Inside a server, a lift-out cage holds expansion cards, and its inner side wall has to carry two riser boards back to back. From the server's middle, front and underside, the cage's lid has its underside at z 85.1. The lid's inner edge is at x -95, from y 560 to 774, and the lid extends to the left. It is plain sheet as far as x -111. The left riser's back face is at x -99, its top at z 83, with M3 screws at y 645 and 725, z 62. The right riser's back face is at x -86.2, with screws at y 659 and 739, z 75. Board sockets below reach z 19 and must stay accessible. The heavier card weighs up to 1.5 kg, and half of that hangs on this wall. We need 3,000 a year.

The two risers leave 12.8 mm between their back faces. A single sheet at x -95 to -96.2 fits in there and serves both, with short M3 standoffs on the left and long ones on the right. They clinch into four 4.2 mm holes. The two screw patterns are offset, so the standoffs don't meet.

The wall is 210 mm long and reaches from the lid down to z 40, which covers both rows of screws and leaves 21 mm free above the sockets. The space below is open, so some air can cross there.

At the top a 12 mm flange turns left under the lid for spot welds. It ends at x -107, short of the lid's shaped area, and passes 0.9 mm above the left riser.

Half of 1.5 kg is 7.4 N, shared by two screws, which 1.21 mm galvanised steel carries easily. The part is laser cut and bent once.

CAD program (FreeCAD, mm):

```python
"""Rear left wall."""

import math

import FreeCAD as App
import Part
from FreeCAD import Vector

T = 0.91
T_TUB = 1.21
FLANGE = 12
CLINCH = 4.2
TOP = 86
UNDER = TOP - T
RL_X = -95
RISERS = {  # screws as (y, z): y from the riser's seat below, z from the server's underside
    "rear left": [(-40, 62), (40, 62)],
    "right": [(-40, 75), (40, 75)]}
RISER_SEATS = [("rear left", 685), ("right", 699)]  # y
RISER_STANDOFFS = [(y + v, z) for kind, y in RISER_SEATS for v, z in RISERS[kind]]

# wall and lid flange, bent from one sheet
bend = Vector(RL_X - 2 * T_TUB, 562, UNDER - 2 * T_TUB)
diagonal = Vector(math.sqrt(0.5), 0, math.sqrt(0.5))
p1 = Vector(RL_X, 562, 40)
p2 = Vector(RL_X, 562, UNDER - 2 * T_TUB)
p3 = Vector(RL_X - 2 * T_TUB, 562, UNDER)
p4 = Vector(RL_X - FLANGE, 562, UNDER)
p5 = Vector(RL_X - FLANGE, 562, UNDER - T_TUB)
p6 = Vector(RL_X - 2 * T_TUB, 562, UNDER - T_TUB)
p7 = Vector(RL_X - T_TUB, 562, UNDER - 2 * T_TUB)
p8 = Vector(RL_X - T_TUB, 562, 40)
profile = Part.Wire([
    Part.makeLine(p1, p2),
    Part.Arc(p2, bend + diagonal * (2 * T_TUB), p3).toShape(),
    Part.makeLine(p3, p4),
    Part.makeLine(p4, p5),
    Part.makeLine(p5, p6),
    Part.Arc(p6, bend + diagonal * T_TUB, p7).toShape(),
    Part.makeLine(p7, p8),
    Part.makeLine(p8, p1),
])
wall = Part.Face(profile).extrude(Vector(0, 772 - 562, 0))

# holes for the riser standoffs
holes = [
    Part.makeCylinder(CLINCH / 2, 10, Vector(RL_X - 5, y, z), Vector(1, 0, 0))
    for y, z in RISER_STANDOFFS
]

result = wall.cut(holes)
Part.show(result)
```
